- One of two side plates that tie a felling head's decks together and carry its tilt pin.
- Datum: tilt axis; distances run rearward and upward from it.
- Lower deck's top face at −47.3, top deck's underside at +265. Both are 12.7 thick, with a slot 50.4 × 13.1 centred 175 ahead of the axis. The top deck ends 120 ahead of it.
- Bearing boss, 76 outside diameter, on the axis.
- A cross wall meets the inner face 185 to 195 ahead.
- A stop block sits on the outer face, 48 to 90 from the axis along a ray 30 degrees above rearward, and up to 40 below that ray.
- An M10 hexagon screw inside, 117 ahead and 58 up, must be reached with a socket from outside.
- Three M8 mounting threads at (−181, +98), (−142, +98) and (−142, +63).
- Load: 36 kN at the boss, either way up.
- 300 a year.

This plate takes 36 kN from the tilt pin forward into two decks. I cut it by laser from 12.7 mm S355 and weld it in; it needs no bends.

Its full 312 mm height at the top deck's edge makes it stiff: 36 kN × 120 mm on that section, less the socket hole, gives about 22 MPa. The boss bears on the plate with 36,000 / (76 × 12.7) = 37 MPa.

Behind the top deck the upper edge slopes down to a rounded tail. The tail runs far enough back to lie behind the whole stop block, with at least 6 mm to spare for a fillet. The block's two corners away from its struck face, taken sharp, lie 61.6 behind the axis and 10.6 below it, and 88.9 behind and 25.9 above; the tail's edge passes 6.5 and 7.0 mm outside them. The blow runs along the plate's face, so this weld carries all of it into the plate in shear. It runs along the block's three other sides and leaves the struck face clear.

A 50 mm tab at top and bottom drops into the deck slots and sets the plate's place before welding. The boss hole has 0.2 mm a side. A 28 mm hole lets a socket through to the inner screw.

The M8 thread at (−181, +98) ends only 0.5 mm from the cross wall, so a fillet in that corner would run into it. I stop the wall's rear fillet 10 mm short of the thread, above and below, which leaves 28 mm of that corner unwelded.

CAD program (OpenSCAD, mm):

```openscad
// Cheek. x runs rearward and y upward; the tilt axis is at (255, 350).

$fn = 96;
eps = 0.01;

T13 = 12.7;
FIT_UP = 0.2;  // gap a side at tabs, spigots and let-in plates
TAB_W = 50;
EYE_FLAG_REACH = 48;
DRIVER_HOLE = 28;
HUB_D = 76;
LOW_DECK = 290;
TOP_DECK = 615;
LOW_TOP = LOW_DECK + T13;
DECK_TAIL = 135;
CHEEK_FRONT = 25;
CHEEK_TAB_Y = 80;
TILT_Y = 255;
TILT_Z = 350;
CHEEK_OUTLINE = [
    [CHEEK_FRONT, LOW_TOP],
    [296, LOW_TOP, 40],
    [360, 384, 24],
    [DECK_TAIL, TOP_DECK],
    [CHEEK_FRONT, TOP_DECK]
];  // its tail backs a stop block
CHEEK_SCREWS = [[74, 448], [113, 448], [113, 413]];  // blank off three tapped mounting holes; the cross wall's rear fillet stops 10 mm short of the first
CHEEK_SCREW_D = 8;
TILT_CRANK = 90;
TILT_CRANK_ANGLE = 140;
CRANK_FLAG_ANGLE = 180;

function polar(radius, angle, about = [0, 0]) = about + radius * [cos(angle), sin(angle)];

function unit(v) = v / norm(v);

// The points of a convex, anticlockwise outline, each corner rounded to its radius.
function outline(corners) =
    let (n = len(corners), points = [for (c = corners) [c[0], c[1]]])
    [for (k = [0 : n - 1])
        let (
            point = points[k],
            radius = len(corners[k]) > 2 ? corners[k][2] : 0,
            back = unit(points[(k + n - 1) % n] - point),
            ahead = unit(points[(k + 1) % n] - point),
            half = acos(back * ahead) / 2,
            centre = point + unit(back + ahead) * radius / sin(half),
            start = atan2(-back[1], -back[0]) - 90,
            turn = 180 - 2 * half,
            steps = ceil($fn * turn / 360)
        )
        each radius == 0
            ? [point]
            : [for (i = [0 : steps]) polar(radius, start + turn * i / steps, centre)]
    ];

CRANK = polar(TILT_CRANK, TILT_CRANK_ANGLE, [TILT_Y, TILT_Z]);
CRANK_SCREW = polar(EYE_FLAG_REACH, CRANK_FLAG_ANGLE, CRANK);

module cheek() {
    difference() {
        linear_extrude(height = T13)
            union() {
                polygon(outline(CHEEK_OUTLINE));
                for (y = [LOW_TOP, TOP_DECK])
                    translate([CHEEK_TAB_Y, y])
                        square([TAB_W, 2 * T13], center = true);
            }
        translate([TILT_Y, TILT_Z, -eps])
            cylinder(h = T13 + 2 * eps, r = HUB_D / 2 + FIT_UP);
        translate([CRANK_SCREW[0], CRANK_SCREW[1], -eps])
            cylinder(h = T13 + 2 * eps, d = DRIVER_HOLE);
        for (p = CHEEK_SCREWS)
            translate([p[0], p[1], -eps])
                cylinder(h = T13 + 2 * eps, d = CHEEK_SCREW_D);
    }
}

cheek();
```
